On the shaft of a small brushed motor, 1.5 mm across with its end knurled up to 1.55 mm, sits the first pinion of a servo's gear train, turning at up to 16,000 rpm and passing on 13.5 mN m at stall. It drives a brass wheel of 48 teeth (module 0.3, 20 degrees, shift -0.45) at 4.8 : 1 on 8.7 mm centres, the wheel lying from 0.25 to 1.45 mm above the pinion's lower face. Pinion and motor are fitted together through a 5.05 mm hole with a ceiling 2 mm above that face; 100,000 a year.

The ratio asks for 10 teeth, 3.84 mm over the tips, which pass the 5.05 mm hole with 0.6 mm a side. A shift of +0.4 all but removes the undercut that so few teeth would have.

The load is light: 13.5 / 1.5 = 9 N at the pitch circle, about 90 MPa at the root over the 1.2 mm wheel. Free-cutting brass carries that, and it is turned from bar, drilled and hobbed without heat treatment.

The bore is 1.45 mm, 0.1 mm under the knurl, so the knurl bites into the brass and locks it. That swells the teeth slightly; the wheel's deeper shift leaves room for it. At 1.6 mm high the pinion covers the wheel's face with 0.25 mm to spare below and 0.15 mm above, and stays 0.4 mm under the ceiling.

The model, in CadQuery:

```python
"""Motor pinion."""

import math
import cadquery as cq


class Teeth:
    def __init__(self, module, count, shift, backlash):
        self.module = module
        self.count = count
        self.shift = shift
        self.backlash = backlash

    @property
    def pitch_r(self):
        return self.module * self.count / 2

    @property
    def tip_r(self):
        return self.pitch_r + self.module * (1 + self.shift)

    @property
    def root_r(self):
        return self.pitch_r - self.module * (1.25 - self.shift)


PRESSURE_ANGLE, BACKLASH, SHIFT = 20, 0.015, 0.4
MOTOR_PINION = Teeth(0.3, 10, SHIFT, BACKLASH)
MOTOR_PINION_H, MOTOR_PINION_BORE = 1.6, 1.45


def polar(r, degrees):
    return r * math.cos(math.radians(degrees)), r * math.sin(math.radians(degrees))


def half_tooth(teeth, r):
    """Half the angle that an involute tooth covers at radius r, in degrees."""
    angle = math.radians(PRESSURE_ANGLE)
    roll = math.acos(min(1, teeth.pitch_r * math.cos(angle) / r))
    thickness = teeth.module * (math.pi / 2 + 2 * teeth.shift * math.tan(angle)) - teeth.backlash
    return math.degrees(thickness / (2 * teeth.pitch_r) + math.tan(angle) - angle - math.tan(roll) + roll)


def flank(teeth, tip_r):
    """One flank from root to tip, as (radius, angle from the tooth's middle)."""
    start = max(teeth.pitch_r * math.cos(math.radians(PRESSURE_ANGLE)), teeth.root_r + 0.3 * teeth.module)
    involute = [(r, half_tooth(teeth, r)) for r in (start, (start + tip_r) / 2, tip_r)]
    foot = 0.6 * involute[0][1] + 0.4 * 180 / teeth.count
    return [(teeth.root_r, foot), *involute]


def toothed(teeth):
    """The outline of a spur gear, one tooth on +x."""
    side, pitch = flank(teeth, teeth.tip_r), 360 / teeth.count
    outline = cq.Workplane("XY").moveTo(*polar(side[0][0], -side[0][1]))
    for k in range(teeth.count):
        middle = k * pitch
        rising, falling = ([polar(r, middle + way * a) for r, a in side] for way in (-1, 1))
        outline = (
            outline.lineTo(*rising[1])
            .threePointArc(rising[2], rising[3])
            .threePointArc(polar(teeth.tip_r, middle), falling[3])
            .threePointArc(falling[2], falling[1])
            .lineTo(*falling[0])
            .lineTo(*polar(side[0][0], middle + pitch - side[0][1]))
        )
    return outline.close()


result = (
    toothed(MOTOR_PINION)
    .extrude(MOTOR_PINION_H)
    .faces(">Z")
    .workplane(origin=(0, 0, MOTOR_PINION_H))
    .hole(MOTOR_PINION_BORE)
)
```
